The rotor of our 200-step motor has six toothed steel cores on one shaft, 180,000 a year, and I want a single tool for all of them. They work in pairs, with one magnet ring, 45 mm outside and 3 mm thick, between the two cores of each pair, and those two must stand half a tooth pitch apart.

The shaft's seat is 21.95 mm with one straight keyway 4 mm wide and 1.5 mm deep. The six cores share 93 mm of length equally. They turn in a 48.2 mm bore with 0.1 mm of radial gap; the stator's teeth are 1.2 mm wide at 7.2 degrees. Together the cores give 10.5 N m. They are bonded to the shaft, and an assembler must be able to see that each one is on right.

The half-pitch offset would normally call for two laminations. Instead I set the key a quarter pitch, 1.8 degrees, off the teeth. Turn a core over and its teeth move 1.8 degrees the other way, so the pair ends up 3.6 degrees apart with one tool. Two 2 mm holes at 45 degrees to the key change sides when the core is turned, which shows the assembler what he has.

The fifty teeth match the stator's 48 in pitch and size: 7.2 degrees, 1.2 mm wide and 1 mm deep. Sheets of 0.5 mm electrical steel are stamped and interlocked to 15.5 mm. The rim is ground to 48 mm once the cores are bonded on the shaft, because the gap can't absorb their separate errors.

Each core passes 1.75 N m, about 170 N at the key, or some 16 MPa on its flank without counting the adhesive. The key is 3.9 mm wide, so all are pushed to one flank while the bond cures.

The model, in CadQuery:

```python
"""Rotor core. The key stands a quarter of a pitch off the teeth, so a core that is turned over is offset by half; two holes mark the side."""

from math import radians
import cadquery as cq

ROTOR_D = 48
TEETH = 50
TOOTH_W = 1.2
TOOTH_DEPTH = 1
CORE_L = 15.5
CORE_BORE = 22
KEY_W = 4
KEY_H = 1.2
KEY_PLAY = 0.1
MARK_D = 2
MARK_AT = 15
TOOTH_PITCH = 360 / TEETH
stock = 0

core = (
    cq.Workplane("XY")
    .circle(ROTOR_D / 2 + stock)
    .circle(CORE_BORE / 2)
    .polarArray(MARK_AT, 45, 360, 2)
    .circle(MARK_D / 2)
    .extrude(CORE_L)
)

key = (
    cq.Workplane("XY")
    .center(CORE_BORE / 2, 0)
    .rect(2 * KEY_H, KEY_W - KEY_PLAY)
    .extrude(CORE_L)
    .edges("|Z")
    .fillet(0.3)
)

slot = (
    cq.Workplane("XY")
    .rect(2 * TOOTH_DEPTH, ROTOR_D / 2 * radians(TOOTH_PITCH) - TOOTH_W)
    .extrude(CORE_L)
    .edges("|Z")
    .fillet(0.5)
)
slots = (
    cq.Workplane("XY")
    .polarArray(ROTOR_D / 2, TOOTH_PITCH / 4, 360, TEETH)
    .eachpoint(lambda loc: slot.val().moved(loc))
)

result = core.union(key).cut(slots)
```
